Flat cover for a very small wire clamp, used on the pull wires of a worn device.

Datum: on the jaw's clamping face, x along the wire, y toward the wire's spare loop.

- The jaw's face is 7.8 mm wide from y = -1.8 to 1.8 and narrows to 5.4 mm at y = 4.8. Its two lower corners have 1 mm radii, the others 0.5 mm. Tape is wound round both parts, so the cover must not stand out past the jaw.
- Two insulated wires lie in the jaw's grooves, 0.5 mm proud of its face, centred about 1.9 mm either side of x = 0.
- One M1.6 × 4 screw at (0, 0.2), head 3 mm across, pulls with about 470 N into a 2.8 mm deep thread.
- The wires must slide undamaged when the screw is eased.
- Needed: 3 a year.

The outline copies the jaw's, so the tape lies smooth over both. That leaves the thickness to settle.

If the wires carry the whole 470 N, each side bends the plate with 235 N. The lever is about 1.1 mm, from the screw head's ring to the wire, which makes 260 N mm. Across the 1.7 mm screw hole 4.9 mm of width remains. At 1.5 mm thick the stress is about 140 MPa, half of what 6061-T6 yields at. At 1 mm it would be 320 MPa and the plate would bow and lose its grip. A thickness of 1.5 mm also leaves 2.5 mm of the screw in the jaw.

The plate is flat with one clearance hole, so it is laser-cut from sheet. It is then tumbled, because a raw cut edge would nick the insulation as the wire slides.

CAD program (build123d, mm):

```python
"""Clamp plate. Screwed down, it squeezes each leg from 1.4 to 0.9 mm over 6 mm, which holds about 60 N; two turns back, the legs slide."""

from build123d import *

CLAMP_L, CLAMP_NECK, CLAMP_KEEL, CLAMP_SHOULDER, CLAMP_TOP, CLAMP_R = 7.8, 5.4, -1.8, 1.8, 4.8, 0.5
CLAMP_PLATE_T = 1.5
CLAMP_SCREW_Y = 0.2
CLAMP_HOLE = 1.7
UP = (Align.CENTER, Align.CENTER, Align.MIN)


def rod(d, z0, z1, at=((0, 0),), mode=Mode.ADD):
    """Round pins or holes along z, in the part that is being built."""
    with Locations(*[(x, y, z0) for x, y in at]):
        Cylinder(d / 2, z1 - z0, align=UP, mode=mode)


def clamp_outline(more=0):
    with BuildSketch() as outline:
        half = [(CLAMP_L / 2, CLAMP_KEEL), (CLAMP_L / 2, CLAMP_SHOULDER), (CLAMP_NECK / 2, CLAMP_TOP)]
        Polygon(*half, *((-x, y) for x, y in half[::-1]), align=None)
        fillet(outline.vertices().group_by(Axis.Y)[0], 2 * CLAMP_R)
        fillet(outline.vertices().filter_by(lambda corner: corner.Y > 0), CLAMP_R)
        if more:
            offset(amount=more)
    return outline.sketch


with BuildPart() as plate:
    extrude(clamp_outline(), CLAMP_PLATE_T, dir=(0, 0, 1))
    rod(CLAMP_HOLE, 0, CLAMP_PLATE_T, [(0, CLAMP_SCREW_Y)], Mode.SUBTRACT)

result = plate.part
```
